We need the base that joins a clock's arm to its wall plate and hides the plate. Take the centre of its open, wall-side edge as datum; that edge stands 0.5 mm off the wall.

The wall plate is a channel 102 mm wide. Its legs' outer faces are 43.5 mm above and below centre, and their tips, 10 mm from the datum plane, support the base. Four M4 x 12 dog-point set screws, threaded in the base, bear on those faces at 25 mm either side of centre and 6.5 mm from the datum plane. Their dogs are 2.25 mm long. To hang the clock, the upper dogs are lifted over the upper leg and dropped into slots.

The arm is a 56 mm tube whose foot stands 12 mm from the datum plane. Four M5 bolts on a 32 mm square clamp it from the wall side, at 2 kN each.

Load: 114 N down, 242 mm beyond the arm's foot. Indoors, in full view. 10,000 a year.

A tray with a seat, bosses and thin walls, 10,000 times a year, suits die casting: A380 aluminium, powder coated with the threads masked. It is 110 mm square and 13 mm deep, with a 3 mm floor and a rim 2 mm thick at its edge. Draft is 1.5° outside and 3° inside.

The arm's moment is 114 x 0.242 = 28 N m, so the floor thickens to a 4 mm seat under the tube. A recess 1 mm deep locates the foot with 0.5 mm all round. The bolt holes are cored.

Four bosses inside the rim give each set screw about 6.6 mm of thread, where the rim alone is only about 2 mm thick. They stop about 3.2 mm short of the legs. The clock can therefore rise the 2.25 mm that the dogs need without the lower bosses hitting the plate. The screws end below the surface.

The model, in FreeCAD:

```python
"""Cover. Die-cast tray that carries the arm: a seat with cored bolt holes, and four bosses inside its rim."""

import math

import FreeCAD as App
import Part
from FreeCAD import Vector

COVER_W, COVER_H, ARM_D, ARM_ROOM = 110, 13, 56, 0.5
COVER_EDGE, COVER_CORNER = 0.8, 1.5
COVER_T = 3
RIM_T = 2
COVER_FILLET = 0.8
OUTER_DRAFT = 1.5
INNER_DRAFT = 3
SEAT_DEPTH = 1
SEAT_T = 4
SEAT_D = 62
GRUB_PITCH, GRUB_Z = 50, 6.5  # two in the cover's underside; two more in its top
GRUB_D = 4
GRUB_L = 12
GRUB_BOSS_W = 7.5
GRUB_BOSS_L = 8
BOLT_PITCH = 32
BOLT_HOLE = 5.5
FLOOR_Z, ARM_Z = COVER_H - COVER_T, COVER_H - SEAT_DEPTH
BOLTS = [(x * BOLT_PITCH / 2, y * BOLT_PITCH / 2) for x in (-1, 1) for y in (-1, 1)]


def grub_places(span):
    """On the grub screws' axes, this far apart across the cover, with z outward: the upper pair, then the lower."""
    return [
        App.Placement(
            Vector(x * GRUB_PITCH / 2, y * span / 2, GRUB_Z),
            App.Rotation(Vector(0, 0, 1), Vector(0, y, 0)),
        )
        for y in (1, -1)
        for x in (-1, 1)
    ]


def frustum(w1, l1, w2, l2, h):
    """Sharp-cornered block on the XY plane, w1 by l1 at its bottom and w2 by l2 at its top."""
    wedge = Part.makeWedge(
        -w1 / 2, 0, -l1 / 2, -l2 / 2, -w2 / 2,
        w1 / 2, h, l1 / 2, l2 / 2, w2 / 2,
    )
    return wedge.rotated(Vector(0, 0, 0), Vector(1, 0, 0), 90)


def round_block(w, l, h, r1, r2):
    """Drafted block with conical corners, their axes w by l apart, of radius r1 at the bottom and r2 at the top."""
    parts = [frustum(w, l + 2 * r1, w, l + 2 * r2, h)]
    for x, y, angle in ((1, 1, 0), (-1, 1, 90), (-1, -1, 180), (1, -1, 270)):
        corner = Part.makeCone(r1, r2, h, Vector(0, 0, 0), Vector(0, 0, 1), 90)
        corner = corner.rotated(Vector(0, 0, 0), Vector(0, 0, 1), angle)
        parts.append(corner.translated(Vector(x * w / 2, y * l / 2, 0)))
    return frustum(w + 2 * r1, l, w + 2 * r2, l, h).multiFuse(parts).removeSplitter()


tapped = True

inside, core_lean = COVER_W - 2 * RIM_T, SEAT_T * math.tan(math.radians(INNER_DRAFT))
room_lean = FLOOR_Z * math.tan(math.radians(INNER_DRAFT))
room_top = inside - 2 * room_lean
room = frustum(inside, inside, room_top, room_top, FLOOR_Z)
boss = round_block(GRUB_BOSS_W, 2 * GRUB_BOSS_L, FLOOR_Z, 0, room_lean)
for x in (-1, 1):
    for y in (-1, 1):
        room = room.cut(boss.translated(Vector(x * GRUB_PITCH / 2, y * COVER_W / 2, 0)))

# all round the floor, and up the corners along the rim
floor_edges = [e for e in room.Edges if e.CenterOfMass.z > FLOOR_Z - 0.01]
corner_edges = [
    e
    for e in room.Edges
    if 0.01 < e.CenterOfMass.z < FLOOR_Z - 0.01 and abs(e.CenterOfMass.y) > inside / 2 - 1
]
room = room.makeFillet(COVER_FILLET, floor_edges + corner_edges)

cover_core = COVER_W - 2 * COVER_CORNER
cover_lean = COVER_H * math.tan(math.radians(OUTER_DRAFT))
cover = round_block(cover_core, cover_core, COVER_H, COVER_CORNER, COVER_CORNER - cover_lean)
cover = cover.makeFillet(COVER_EDGE, [e for e in cover.Edges if e.CenterOfMass.z > COVER_H - 0.01])
cover = cover.cut(room)

seat_z = ARM_Z - SEAT_T
cover = cover.fuse(Part.makeCone(SEAT_D / 2, SEAT_D / 2 + SEAT_T, SEAT_T, Vector(0, 0, seat_z)))
for x, y in BOLTS:
    cover = cover.cut(
        Part.makeCone(BOLT_HOLE / 2, BOLT_HOLE / 2 + core_lean, SEAT_T, Vector(x, y, seat_z))
    )
cover = cover.cut(
    Part.makeCone(ARM_D / 2 + ARM_ROOM, ARM_D / 2 + 2 * ARM_ROOM, SEAT_DEPTH, Vector(0, 0, ARM_Z))
)
if tapped:
    for place in grub_places(COVER_W):
        hole = Part.makeCylinder(GRUB_D / 2, GRUB_L, Vector(0, 0, -GRUB_L))
        hole.Placement = place
        cover = cover.cut(hole)

result = cover
Part.show(result)
```
